The rear wall of a robot's box-shaped head, 94 wide and 58 high outside. Pupils plug in a USB cable and reach a switch through it.

Datum: x from the middle, z from the head's lower edge.
- Side walls, 2.5 thick, outer faces at x ±47. Their fingers cross this wall at z 15.5 to 31.5 and z 42.5 to 58.
- Lid supports inside the sides, 2.5 thick, centred on x ±43.25, each with a tab 8 high at z 51.
- The controller, 1.6 thick, has its underside at z 17. USB socket and switch, up to 4 tall, reach into this wall at x 14 and -14. Cable plugs are about 11 wide.
- For repair the controller lifts straight up until its underside passes z 35.5, the top of a servo.
- Push by hand: 10 N.

One per robot, 1,000 robots a year.

The opening is set by repair, not by the cable. Socket and switch stand in the wall, so they must rise with the board. At the top of its travel they reach 35.5 + 1.6 + 4 = 41.1 mm. The window therefore runs from z 14 to 42. Its 44 mm width leaves 2.5 mm beside a plug.

A strip 16 mm high remains above it. If that strip alone spanned the 89 mm between the sides, 10 N at its middle would give 222 N mm and 13 MPa. Thin MDF bears some 23 MPa, so 2.5 mm sheet will do, laser-cut with the finger notches.

The notches are 0.2 mm longer than the fingers and exactly as deep as the sides are thick, which keeps the corners flush. The slots for the lid supports, 2.7 x 8.2 mm, lie so close to the upper notches that they break into them. Glue and the side's finger close that edge.

CAD program (CadQuery, mm):

```python
"""Head back, lying flat on z = 0: y here is the brief's z, from the head's lower edge. HEAD_Z is that edge's height above the table.
Its window is so high that the controller lifts clear of the neck servo"""

import cadquery as cq

T = 2.5  # MDF sheet
FIT = 0.2  # a slot over its tab
FLANGE_T = 2.5
HORN_FACE = 19  # from the face of the neck servo's horn, which points down, up to the upper side of the servo's mounting ears
DECK_Z = 105
HEAD_W = 94
HEAD_H = 58
HEAD_Z = 117
INNER_W = HEAD_W - 2 * T
NECK_SERVO_Z = DECK_Z + T + HORN_FACE
FLOOR_TOP = NECK_SERVO_Z - FLANGE_T
FINGERS = [(15.5, 31.5), (42.5, HEAD_H)]
REST_TAB = 8
REST_TAB_Z = 51
BOARD_POST_L = 10
BOARD_Z = FLOOR_TOP + BOARD_POST_L
BACK_WINDOW = (44, 28)


def head_wall():
    wall = cq.Workplane("XY").box(HEAD_W, HEAD_H, T, centered=(True, False, False))
    for low, high in FINGERS:
        notches = (
            cq.Workplane("XY")
            .center(0, (low + high) / 2)
            .rarray(HEAD_W - T, 1, 2, 1)
            .rect(T, high - low + FIT)
            .extrude(T)
        )
        wall = wall.cut(notches)
    return wall


window = (
    cq.Workplane("XY", origin=(0, BOARD_Z - 3 - HEAD_Z, 0))
    .box(*BACK_WINDOW, T, centered=(True, False, False))
    .edges("|Z")
    .fillet(2)
)
rest_slots = (
    cq.Workplane("XY")
    .center(0, REST_TAB_Z)
    .rarray(INNER_W - T, 1, 2, 1)
    .rect(T + FIT, REST_TAB + FIT)
    .extrude(T)
)
back = head_wall().cut(window).cut(rest_slots)

result = back
```
